This is the back half of a toy astronaut's hollow helmet. Heights are from the top of the torso's 1.6 mm deck, depths from the head's seam. The front half belongs to a spheroid 92 mm across, centred 51.3 mm up, and has a lip 1.2 mm high. Its four screw bosses end at the seam, 14 mm off the middle at 71.8 up and 9.8 off at 10.7, for 2.6 × 8 screws.

The deck's hole is 14.2 mm wide and reaches 8.1 back. Two ears, on flats 40.5 mm off the middle and 46.8 up, have 30 mm necks with grooves 2 mm wide, and a flat 14.6 below the neck's middle keeps each from turning. A cap's 3 mm pegs enter the seam from above, 12 off the middle. The face's lower rim, 4.5 ahead and, at 21 off the middle, 18.3 up, needs backing. Hands forced backward land on this half, and the head must bear a 90 N pull. We make 100,000 a year.

Everything that meets at the seam can be trapped there, so this half is mostly half-holes: for the ears, the cap's pegs and the neck. It is moulded in ABS with a 1.8 mm wall, which enters the ears' 2 mm grooves. The cheeks lean in by 0.6° for the mould, and over the 16.4 mm from the seam to the edge of an ear's flange this takes up nearly all of the 0.2 mm between them, so the ears have only about 0.01 mm of play. Mouldings vary by more than that, about 0.05 mm, and many ears would be pinched. The grooves must be 2.1 mm wide, which leaves 0.11 mm. The rounded back is 38.5 mm deep and leaves the mould straight backward.

The neck is half of a hollow rectangular spigot, which can't turn in the deck and leaves a way for wires. Two flanges, 1.7 mm thick, lie above and below the deck with 0.1 mm of play. They bear the pull without a screw.

The four screws go in from behind through deep wells. A 1.6 mm floor leaves 6.4 mm of each screw for the front half. The two lower wells are open below, where the shell would otherwise thin to a feather edge.

Two ribs reach 4.4 mm past the seam and back the face's rim, 0.1 mm behind it.

CAD program (CadQuery, mm):

```python
"""Head rear. z is the height above the floor on which the robot stands, so the top of the torso's deck is at z = 121.2; y runs backward from the seam."""

from math import radians, tan
import cadquery as cq

DRAFT, SHUT_OFF = 0.6, 3.5  # on walls, and on edges where steel shuts on steel
PASS_D = 2.8
WELL_BORE = 5.4
WELL_D = 8.2
WELL_FLOOR = 1.6
LIP_HEIGHT, LIP_WIDTH, LIP_PLAY = 1.2, 0.85, 0.1  # stepped seam
HEAD_Z, HEAD_R, HEAD_DEPTH, HEAD_WALL, CHEEK_X = 172.5, 46, 38.5, 1.8, 40.5
FACE_BACK = -4.5
FACE_RIB_X = 21
FACE_RIB_Z = 139.5
HEAD_SCREWS = [(side * x, z) for x, z in ((14, 193), (9.8, 131.9)) for side in (-1, 1)]
CAP_PEG_X, PEG_D = 12, 3
EAR_Z = 168
EAR_NECK_R = 15
EAR_FLAT = 14.6
NECK_X, NECK_Y, NECK_WALL, NECK_FLANGE, DECK_Z, DECK_WALL = 7, 8, 1.6, 4, 119.6, 1.6  # keyed spigot


def block(xs, ys, zs):
    """A wall, rib or pocket between those bounds, which narrows from the first y to the last by the draft."""
    way = 1 if ys[1] > ys[0] else -1
    base = cq.Plane(((xs[0] + xs[1]) / 2, ys[0], (zs[0] + zs[1]) / 2), (1, 0, 0), (0, way, 0))
    return cq.Workplane(base).rect(xs[1] - xs[0], zs[1] - zs[0]).extrude(abs(ys[1] - ys[0]), taper=DRAFT)


def well(x, y, z, d):
    """The tube or bore of a sunk screw, which widens backward from y by the draft."""
    length = 40
    return cq.Solid.makeCone(d / 2, d / 2 + length * tan(radians(DRAFT)), length, cq.Vector(x, y, z), cq.Vector(0, 1, 0))


def helmet(offset):
    """The head's spheroid, offset outward."""
    r, depth = HEAD_R + offset, HEAD_DEPTH + offset
    ball = cq.Workplane(cq.Plane((0, 0, 0), (0, -1, 0), (1, 0, 0))).sphere(r).val()
    squash = cq.Matrix([[1, 0, 0, 0], [0, depth / r, 0, 0], [0, 0, 1, HEAD_Z]])
    return cq.Workplane(obj=ball.transformGeometry(squash))


def cheeks(offset, past=0.0):
    """All that lies between the two flats for the ears, behind the seam or from past it."""
    return block((-CHEEK_X - offset, CHEEK_X + offset), (-past, 60), (100, 240))


def neck(offset, low, high):
    """One half of the neck's spigot, offset outward."""
    return block((-NECK_X - offset, NECK_X + offset), (0, NECK_Y + offset), (low, high))


def ear_holes(grow=0.1):
    """Both ears' holes, each keyed by a flat that leans to both sides of the head's seam."""
    edge = 10 * tan(radians(SHUT_OFF)) - EAR_FLAT - grow
    plane = cq.Workplane("YZ", origin=(-50, 0, EAR_Z))
    key = plane.polyline([(0, -EAR_FLAT - grow), (-10, edge), (-10, -20), (10, -20), (10, edge)]).close().extrude(100)
    return cq.Workplane("YZ", origin=(-50, 0, EAR_Z)).circle(EAR_NECK_R + grow).extrude(100).cut(key)


def head_lip(play):
    inner = HEAD_R - HEAD_WALL
    ring = (
        cq.Workplane("XZ", origin=(0, 0, HEAD_Z))
        .circle(inner + LIP_WIDTH + play)
        .circle(inner + 0.03 - play)
        .extrude(-(LIP_HEIGHT + 2 * play))
    )
    span = cq.Workplane(origin=(0, -1, HEAD_Z - 37.5 - play)).box(2 * (36 + play), 4, 110, centered=(True, False, False))
    gap = cq.Workplane(origin=(0, -1, HEAD_Z)).box(2 * (CAP_PEG_X + 3 - play), 4, 70, centered=(True, False, False))
    return ring.intersect(span).cut(gap)


head = helmet(0).intersect(cheeks(0))

# Neck spigot, with a flange on each side of the torso's deck
head = head.union(neck(0, DECK_Z - 1.2, HEAD_Z - HEAD_R + 4))
for z in (DECK_Z - 1.8, DECK_Z + DECK_WALL + 0.1):
    head = head.union(neck(NECK_FLANGE, z, z + 1.7))

hollow = helmet(-HEAD_WALL).intersect(cheeks(-HEAD_WALL, 2))
for x, z in HEAD_SCREWS:
    hollow = hollow.cut(well(x, 0, z, WELL_D - 0.2))
head = head.cut(hollow).cut(neck(-NECK_WALL, DECK_Z - 5, HEAD_Z - HEAD_R + 6))

cap_peg_holes = (
    cq.Workplane(origin=(0, 0, HEAD_Z + HEAD_R - 6))
    .pushPoints([(-CAP_PEG_X, 0), (CAP_PEG_X, 0)])
    .circle((PEG_D + 0.2) / 2)
    .extrude(10)
)
head = head.cut(ear_holes()).cut(cap_peg_holes)

head = head.cut(cq.Workplane("XZ", origin=(0, -2, 0)).pushPoints(HEAD_SCREWS).circle(PASS_D / 2).extrude(-(WELL_FLOOR + 3)))
for x, z in HEAD_SCREWS:
    head = head.cut(well(x, WELL_FLOOR, z, WELL_BORE))
    # The two lower wells are open below where the helmet would run out to a feather edge
    if z < HEAD_Z:
        head = head.cut(block((x - 2.1, x + 2.1), (20, 6.2), (z - 6, z)))

head = head.cut(head_lip(LIP_PLAY))

# Two ribs back the face plate's lower rim against a push on the visor
for x in (-FACE_RIB_X, FACE_RIB_X):
    rib = block((x - 0.9, x + 0.9), (23, FACE_BACK + 0.1), (FACE_RIB_Z - 3, FACE_RIB_Z + 3))
    head = head.union(rib.intersect(helmet(-0.7)))

result = head
```
